- Core of a mower's flail rotor: joins the rotor's tube to two bearings and a belt pulley.
- Datum: the deck's centreline, y positive to the right.
- Two 4 mm steel discs inside the tube join it to the shaft for good; their inner faces lie at y -199 and 199.
- Bearings, bore 25 with grub screws: inner rings from -289.8 to -255.7 and from 214.2 to 248.3.
- Pulley: bore 25 with a keyway for an 8 × 7 key and a grub screw, from 262 to 297.
- The chassis wall stands at y -307 and 307; on the right a belt guard stands inside it, at 300.
- 2,655 rpm. Peak torque 21.5 N m; belts pull 420 N sideways at the pulley's middle, 45.5 outside the right bearing's balls.
- Shocks from stones; wet grass.
- One per machine, 300 a year.

Bearings and pulley all have a 25 bore, and nothing on the shaft needs a shoulder: discs are welded, bearings and pulley are held by grub screws. So the shaft is plain bright bar, 25 h7 from end to end, and only ends and keyway are machined. S235 suits it because it must take the welds of the discs.

The stresses are low. Torsion is 21,500 / 3,068 = 7 MPa, and perhaps three times that at the keyway. The belts bend it by 420 × 45.5 = 19 N m at the right bearing, or 12 MPa. That leaves a large margin for stones.

It is 589 long, from y -292, just past the left bearing's ring, to 297, flush with the pulley. The left end stays 15 mm inside the chassis wall, and the right one 3 mm inside the belt guard.

The closed keyway is 8 wide, 4 deep and 25 long, in the middle of the pulley's width. Both ends have 1 mm chamfers to lead the bearings on, and the left one has a 60 degree centre.

CAD program (FreeCAD, mm):

```python
"""Rotor shaft, drawn along z from its left end: z = 0 is the brief's y -292, and z grows to the right."""

import math
import FreeCAD as App
import Part
from FreeCAD import Vector

SHAFT_D = 25
KEY_W = 8
KEY_H = 7
KEY_L = 25
KEY_SUNK = 4
ROTOR_SHAFT_Y, CENTRE_DEEP = (-292, 297), 3.5
PULLEY_Y = 262
PULLEY_W = 35


def key_seat(at, w, floor, length=KEY_L):
    """A closed keyway along z, open toward +x."""
    r = w / 2
    low = at - (length - w) / 2
    high = at + (length - w) / 2
    a, b = Vector(floor, -r, low), Vector(floor, r, low)
    c, d = Vector(floor, r, high), Vector(floor, -r, high)
    outline = Part.Wire([
        Part.Arc(a, Vector(floor, 0, low - r), b).toShape(),
        Part.LineSegment(b, c).toShape(),
        Part.Arc(c, Vector(floor, 0, high + r), d).toShape(),
        Part.LineSegment(d, a).toShape(),
    ])
    return Part.Face(outline)


ROTOR_SHAFT_L = ROTOR_SHAFT_Y[1] - ROTOR_SHAFT_Y[0]
ROTOR_KEY_AT = PULLEY_Y + PULLEY_W / 2 - ROTOR_SHAFT_Y[0]

shaft = Part.makeCylinder(SHAFT_D / 2, ROTOR_SHAFT_L)
shaft = shaft.makeChamfer(1, [e for e in shaft.Edges if isinstance(e.Curve, Part.Circle)])
shaft = shaft.cut(Part.makeCone(CENTRE_DEEP * math.tan(math.radians(30)), 0, CENTRE_DEEP))
shaft = shaft.cut(key_seat(ROTOR_KEY_AT, KEY_W, SHAFT_D / 2 - KEY_SUNK).extrude(Vector(KEY_H, 0, 0)))

result = shaft
Part.show(result)
```
